We need the front landing leg, both feet in one part. Heights are from the ground.

It hangs under four spacers whose lower faces are at 290 mm, on M5 bolts at ±64 mm across and ±17 mm fore and aft. A gas cylinder 208 mm in diameter lies along the centre line with its axis at 182 mm. Its front dome ends 18 mm ahead of the bolts' middle, and its lowest fitting is 76 mm above the ground. The leg mustn't touch it, and the cylinder mustn't touch the ground.

Take a 2.5 g landing: 240 N upward at each foot. The feet land on grass, gravel or concrete, often wet, and may slide outward. 60 a year.

The leg has to be a spring as well as a stand, so I use one strip of 7075, 80 mm wide and 4.76 mm thick. It is laser-cut, bent on the brake, drilled and painted.

From a flat top it goes down each side at 48° and then 60°, well outside the cylinder, to heels 283 mm from the centre. The foot's 240 N acts 219 mm outboard of the bolts at first, but on slippery ground the bending strip lets the foot slide out. With a strip 50 mm wide it would slide by about 110 mm, and the moment would grow to about 79 N m. At the section weakened by two 5.5 mm holes that is about 535 MPa, and 7075-T6 yields at about 500. Each foot would rise by about 125 mm, with only 76 mm available: the cylinder would strike the ground at about 180 N a foot.

So the strip is 80 mm wide, which adds about 0.4 kg. The foot's lever then grows to only 285 mm, which makes 68 N m and about 260 MPa. 6061 would be close to yield there; 7075 isn't. Each foot then rises by about 60 mm of the 76 mm available, so a drop test must prove the clearance.

All six bends have a 30 mm inside radius, over six times the thickness, because this hard alloy cracks in tight bends. The toes are 50 mm long so that they lie across the brake's die, and their corners are rounded to 14 mm.

CAD program (CadQuery, mm):

```python
"""Front leg bow."""

import math
import cadquery as cq

CLEAR = {3: 3.4, 4: 4.5, 5: 5.5, 6: 6.6}  # ISO 273 medium
SPACER_H = 24
LEGS = {"Front": (272, 85, 48, 140, 60), "Rear": (-310, 60, 52, 120, 62)}
LEG_RAILS = {"Front": (64, 305, 15, ("Leg", "Main")), "Rear": (35, 339, SPACER_H, ("Tail", "Wing"))}
LEG_BOLT_X = 17
LEG_W, LEG_T, LEG_RADIUS = 80, 4.76, 30  # a strip 50 wide would let the cylinder strike the ground
TOE, TOE_RADIUS = 50, 14  # long enough to lie across the brake's die


def tan(degrees):
    return math.tan(math.radians(degrees))


def polar(radius, degrees):
    return radius * math.cos(math.radians(degrees)), radius * math.sin(math.radians(degrees))


def corners(length, width):
    return [(a * length / 2, b * width / 2) for a in (1, -1) for b in (1, -1)]


def leg_bolts(name):
    return [(LEGS[name][0] + x, y) for x, y in corners(2 * LEG_BOLT_X, 2 * LEG_RAILS[name][0])]


def leg_line(name):
    """Corners of half a leg bow's underside, (y, z), from its middle to the toe."""
    (_, flat, first, shoulder, second), (_, rail, spacer, _) = LEGS[name], LEG_RAILS[name]
    top = rail - spacer - LEG_T
    knee = (flat + polar(shoulder, first)[0], top - polar(shoulder, first)[1])
    heel = (knee[0] + knee[1] / tan(second), 0)
    return [(0, top), (flat, top), knee, heel, (heel[0] + TOE, 0)]


def leg_upper(name):
    """Corners of half a leg bow's upper side, (y, z), from the first bend to the toe."""
    half = leg_line(name)
    slopes = (0, LEGS[name][2], LEGS[name][4], 0)
    points = []
    for (y, z), a, b in zip(half[1:4], slopes, slopes[1:]):
        dy, dz = polar(LEG_T / math.cos(math.radians((b - a) / 2)), 90 - (a + b) / 2)
        points.append((y + dy, z + dz))
    return points + [(half[4][0], LEG_T)]


def at_corners(points):
    """Test for edges across the bow at these (y, z), on either leg."""
    return lambda e: any(math.dist((abs(e.Center().y), e.Center().z), p) < 0.1 for p in points)


name = "Front"

half = leg_line(name)
upper = leg_upper(name)
line = [(-y, z) for y, z in half[:0:-1]] + half[1:]
inside = [half[1], half[2], upper[2]]  # the hollow side of each bend
outside = [upper[0], upper[1], half[3]]

bow = (
    cq.Workplane("YZ")
    .polyline(line + upper[::-1] + [(-y, z) for y, z in upper])
    .close()
    .extrude(LEG_W / 2, both=True)
)
bow = bow.edges("|X").filter(at_corners(inside)).fillet(LEG_RADIUS)
bow = bow.edges("|X").filter(at_corners(outside)).fillet(LEG_RADIUS + LEG_T)
bow = bow.edges("|Z").filter(lambda e: abs(e.Center().y) > half[4][0] - 1).fillet(TOE_RADIUS)
bow = (
    bow.copyWorkplane(cq.Workplane("XY", origin=(0, 0, half[0][1] + LEG_T)))
    .pushPoints([(x - LEGS[name][0], y) for x, y in leg_bolts(name)])
    .hole(CLEAR[5])
)

result = bow
```
